Background: a gear motor stands on a thin deck and drives a 2 m auger that hangs below. The auger's bending must pass from the deck into the walls of the grain channel underneath. This part does that.

- Bending of 157 Nm from any side, 100 Nm of torque at the start, 800 N of downward pull.
- Datum: the hull's axis at the deck's underside, y to the rear.
- Front wall: inner face at y = 3, inside corner radii of 4 mm.
- Side walls: 3 mm thick, outer faces from (±79, 0), splayed outward at 19°. Each has a notch in its top edge, 20.4 mm wide and 8.2 mm deep, centred 100 mm along from that corner.
- Deck window above: 94 mm square with 10 mm corners, centred at (0, 83.25). The motor's screws are driven through it from below, and the gearbox's neck, 80 mm across and tilted by 8°, hangs through it, with the coupling below.
- Keep within 30 mm under the deck; grain moves below that.
- One per machine, 200 a year.

Bending from any side calls for a plate that is held wherever the channel has a wall, so it fills the channel from wall to wall, with 0.1 mm a side, and runs back to y = 200. It is welded to the three walls and to the deck.

The thickness is 8 mm. Stiffness grows with its cube, so it is 19 times as stiff as a 3 mm sheet, and it still uses little of the 30 mm below the deck. Aluminium 5052 keeps its welds tough, and the laser cuts the whole outline in one go.

The window is 102 mm square, 4 mm larger a side than the deck's. That step is a land for the weld between plate and deck, and it leaves screws, neck and coupling free.

A tab on each side enters the wall's notch by 2.5 mm, so the plate sets the side walls' place before welding without coming through them. The front corners are cut off by 8 mm to clear the front wall's inside bends.

CAD program (build123d, mm):

```python
"""Seat plate. It nests in the front wall and locates the side walls. It is welded to all three, and to the deck round its window. Its underside is z = 0, so the deck's underside lies at z = 8."""

import math
from build123d import *

def sin(angle):
    return math.sin(math.radians(angle))


def cos(angle):
    return math.cos(math.radians(angle))


def tan(angle):
    return math.tan(math.radians(angle))


DISH_R = 420
PLATE_T = 3  # deck, chamber and ribs
WELD_GAP = 0.2
CHAMBER_HALF = 79  # half the front wall
SPLAY = 19
TAB_W = 20
TAB_H = 2.5
PLATE_TAB = 100  # so far along each side wall the seat plate has a tab in it
RIB_NOTCH = 8
SEAT_PLATE_T = 8  # under the deck, from wall to wall: the auger's bending moment of 157 Nm stresses it to 32 MPa
SEAT_PLATE_L = 200


def along_wall(radius):
    """How far from its front corner a side wall's outer face reaches that radius."""
    return math.sqrt(radius**2 - (CHAMBER_HALF * cos(SPLAY)) ** 2) - CHAMBER_HALF * sin(SPLAY)


def wall_point(along, out=0.0):
    """The point in plan so far along the +x side wall, and so far outside it."""
    return (CHAMBER_HALF + along * sin(SPLAY) + out * cos(SPLAY), along * cos(SPLAY) - out * sin(SPLAY))


WALL_L = along_wall(DISH_R)
TILT = 8
SEAT_Y = 81
SEAT_H = 16
WINDOW = 94  # in the deck; a pilot under the motor's seat, which stands on the deck, fits it
WINDOW_R = 10
WINDOW_LAND = 4  # the seat plate's window leaves room for its weld
WINDOW_Y = SEAT_Y + SEAT_H * tan(TILT)


def chamber_plan(out):
    """The chamber's plan, so much larger all round, running out past the rim."""
    front, rear = wall_point(-out * tan((90 - SPLAY) / 2), out), wall_point(WALL_L + 100, out)
    return [front, rear, (-rear[0], rear[1]), (-front[0], front[1])]


with BuildPart() as plate:
    with BuildSketch() as plan:
        Polygon(*chamber_plan(-PLATE_T - WELD_GAP / 2), align=None)
        Rectangle(2 * DISH_R, 2 * SEAT_PLATE_L, mode=Mode.INTERSECT)
        chamfer(plan.vertices().group_by(Axis.Y)[0], RIB_NOTCH)
        with Locations(Location(wall_point(PLATE_TAB, -PLATE_T), -SPLAY)):
            tab = Rectangle(2 * TAB_H, TAB_W)
        mirror(tab, about=Plane.YZ)
        with Locations((0, WINDOW_Y)):
            RectangleRounded(WINDOW + 2 * WINDOW_LAND, WINDOW + 2 * WINDOW_LAND, WINDOW_R + WINDOW_LAND, mode=Mode.SUBTRACT)
    extrude(amount=SEAT_PLATE_T)

result = plate.part
```
